- Closes the free end of a tilting cradle's bearing housing and clamps the outer rings of its two bearings, 25 x 52 x 15 mm each.
- Housing: face 100 mm wide with a 52 mm bore. The outer ring lies 11 mm below the face; its end face runs from about 43.4 to 52 mm diameter. M6 threads, 14 mm deep, stand on an 82 mm square.
- Inside turn a 38 mm locknut, which ends below the housing's face, and the pivot's end, which stands 1 mm out of it.
- Two switches sit in the housing, 40 mm from the axis at 59° and −109°, anticlockwise from the right-hand horizontal as seen from outside. Their 3 mm leads come straight out.
- Endwise load: 245 N from cutting. Chips must stay out of the bearings.
- 20 a year.

The cover has to press on the rings and not on the housing. Its spigot is therefore 11.5 mm long for a ring 11 mm down, and the 0.5 mm gap left under the plate shows that the ring is clamped.

Inside, a 44 mm bore leaves most of the ring's end face supported and clears the locknut by 3 mm. It runs 2 mm on into the plate, so the pivot's end turns with 1.5 mm to spare. The plate stays closed beyond it and keeps chips out.

245 N is little for four M6 screws, so the 10 mm thickness follows from their heads: sunk 6 mm, with 4 mm of metal below. Across the open gap, though, their own pull bends the plate far more than that load does. At the usual 10 N m each pulls 8.3 kN, and two of them on a lever of 26 mm put some 400 MPa into the 8 mm left over the bore, counting the plate without its spigot; 6061-T6 yields at 276 MPa. So tighten them crosswise to 3 N m and no more: 2.5 kN each makes 120 MPa, and still presses on the rings with 10 kN. I mill it from 6061 in two set-ups, as a 100 mm square with 6 mm corners, as wide as the housing. Two 6.6 mm holes let the switch leads out.

The model, in build123d:

```python
"""Idle cover. z = 0 is the plate's underside, 0.5 mm off the housing's face when fitted; z points away from the housing, and y up."""

import math
from build123d import *

def grid(xs, ys):
    return [(x, y) for y in ys for x in xs]


def both(size):
    return (-size, size)


def square(side):
    return grid(both(side / 2), both(side / 2))


def polar(radius, angle):
    return (radius * math.cos(math.radians(angle)), radius * math.sin(math.radians(angle)))


CLEARANCE = {3: 3.4, 4: 4.5, 5: 5.5, 6: 6.6, 8: 9}
COUNTERBORE = {3: 6, 5: 9.5, 6: 11}
SINK = 7  # usual depth of a counterbore
LEAD_IN = 0.5  # chamfer of bores, spigots and shaft ends
SPIGOT_PLAY = 0.05
RING_NIP = 0.5  # gap under a cover whose spigot clamps bearing rings
PIVOT_BEARING = (25, 52, 15)
OVERTRAVEL = 5
RANGE = {"X": (-232.5, 126.5), "Y": (-242.5, 82.5), "Z": (-233, 92), "A": (-36, 126)}  # from stop to stop; A works from -30 to 120
UPRIGHT_W = 100
END_PLATE_R = 6
END_SPIGOT = 11
END_BORE = 44
IDLE_COVER_T = 10
IDLE_SPIGOT = END_SPIGOT + RING_NIP
IDLE_RECESS = 2
END_PLATE_HOLES = square(82)
END_SINK = 6
TILT_R = 40
A_MAGNET_TURN = 20
A_SWITCH_REACH = 8  # degrees to either side of a switch, within which the magnet's south pole works it
A_SWITCHES = [polar(TILT_R, A_MAGNET_TURN - end - math.copysign(A_SWITCH_REACH - OVERTRAVEL, end)) for end in RANGE["A"]]
UP = (Align.CENTER, Align.CENTER, Align.MIN)


def top(z):
    return Plane.XY.offset(z)


def drill(face, points, d, depth):
    with Locations(face), Locations(*points):
        Hole(d / 2, depth)


def counterbore(face, points, size, sink=SINK):
    with Locations(face), Locations(*points):
        CounterBoreHole(CLEARANCE[size] / 2, COUNTERBORE[size] / 2, sink)


def disc(d, z0, z1, mode=Mode.ADD):
    with Locations((0, 0, z0)):
        Cylinder(d / 2, z1 - z0, align=UP, mode=mode)


def spigot(seat_d, length):
    """Stands down from z = 0, with its play and lead-in."""
    d = seat_d - SPIGOT_PLAY
    disc(d, LEAD_IN - length, 0)
    with Locations((0, 0, -length)):
        Cone(d / 2 - LEAD_IN, d / 2, LEAD_IN, align=UP)


def end_plate(thickness, spigot_l):
    """Closes the housing; its spigot clamps the bearings' outer rings."""
    with BuildPart() as plate:
        with BuildSketch():
            RectangleRounded(UPRIGHT_W, UPRIGHT_W, END_PLATE_R)
        extrude(amount=thickness)
        spigot(PIVOT_BEARING[1], spigot_l)
        disc(END_BORE, -spigot_l, IDLE_RECESS, Mode.SUBTRACT)
        counterbore(top(thickness), END_PLATE_HOLES, 6, END_SINK)
    return plate.part


with BuildPart() as cover:
    add(end_plate(IDLE_COVER_T, IDLE_SPIGOT))
    drill(top(IDLE_COVER_T), A_SWITCHES, CLEARANCE[6], IDLE_COVER_T)  # for the switches' leads

result = cover.part
```
